- Job: one of two contacts under a floor robot. A sprung pin in the dock presses against it from below, and a lead is soldered to it inside.
- Current: up to 1.25 A at 19 V.
- Floor of the chassis: ABS, 2 mm thick. Datum is its outer face, midway between two slots.
- Slots: 6.4 x 1.6 mm, long side across, their middles at 8.8 mm on either side of the datum.
- Docking is not exact, so the contact face should be at least 12 mm in both directions.
- It may stand out by no more than 1 mm, and must have no edge that catches the dock or a rug.
- It has to stay tight for years of daily docking, with damp floors below.
- 120,000 pieces a year.

Contact, fixing and solder tag can all be one strip of metal. At 120,000 a year I blank it from 0.4 mm brass C260 and form it on a multi-slide. Brass conducts well, takes solder and can be folded tightly. Nickel plating keeps the contact face from tarnishing.

The face is 14 x 14 mm, which covers the docking error, and stands out by its own 0.4 mm. At two opposite ends it runs into 6 mm wide legs, which turn up round a 0.8 mm outer radius, so a pin or a rug meets a curve there. Beside the legs the sheet's edges are 0.4 mm high; whether a rug catches on them is to be tested.

The legs pass through the slots and are folded inward, to lie 2.6 mm along the inner face of the 2 mm floor. That clamps the pad without screw or glue, and one leg takes the lead as well. A folded leg must not be soldered: it lies on ABS, which softens near 100 °C, while lead-free solder melts at about 220 °C, so the floor would give way and the pad work loose. The lead is therefore soldered to the outer side of the leg's tip while the leg still stands upright, clear of the slot's sides, and the contact face rests on a metal block that takes up the heat. Then the legs are folded, with a tool that leaves the joint free.

The part in FreeCAD (millimetres):

```python
"""Charging pad. Its two legs pass through slots in the floor and are folded over."""

import math
import FreeCAD as App
import Part
from FreeCAD import Vector

WALL = 2
PAD = (14, 16)
PAD_T = 0.4
PAD_LEG = (6, 3)


def outline(corners, x):
    """A face across the X axis at x, through square corners (y, z) or (y, z, radius)."""
    points = [Vector(x, c[0], c[1]) for c in corners]
    edges = []
    starts, ends, arcs = [], [], []
    for i, corner in enumerate(corners):
        point = points[i]
        radius = corner[2] if len(corner) > 2 else 0
        back = (points[i - 1] - point).normalize()
        ahead = (points[(i + 1) % len(points)] - point).normalize()
        starts.append(point + back * radius)
        ends.append(point + ahead * radius)
        middle = point + (back + ahead) * (radius * (1 - math.sqrt(0.5)))
        arcs.append(Part.Arc(starts[i], middle, ends[i]).toShape() if radius else None)
    for i, arc in enumerate(arcs):
        if arc:
            edges.append(arc)
        edges.append(Part.LineSegment(ends[i], starts[(i + 1) % len(points)]).toShape())
    return Part.Face(Part.Wire(edges))


inner, top, bend = PAD[1] / 2 + PAD_T, WALL + PAD_T, 2 * PAD_T
leg = [(inner + PAD_T, top, bend), (inner - PAD_LEG[1], top), (inner - PAD_LEG[1], WALL), (inner, WALL, PAD_T)]
strip = outline([(inner + PAD_T, -PAD_T, bend), *leg, (inner, 0, PAD_T),
                 (-inner, 0, PAD_T), *((-y, *rest) for y, *rest in reversed(leg)),
                 (-inner - PAD_T, -PAD_T, bend)], -PAD_LEG[0] / 2)
strip = strip.extrude(Vector(PAD_LEG[0], 0, 0))

width, length = PAD[0], PAD[1] - 2
plate = Part.makeBox(width, length, PAD_T, Vector(-width / 2, -length / 2, -PAD_T))
plate = plate.makeFillet(1, [e for e in plate.Edges if abs(e.Length - PAD_T) < 1e-6])

pad = strip.fuse(plate).removeSplitter()

result = pad
Part.show(result)
```
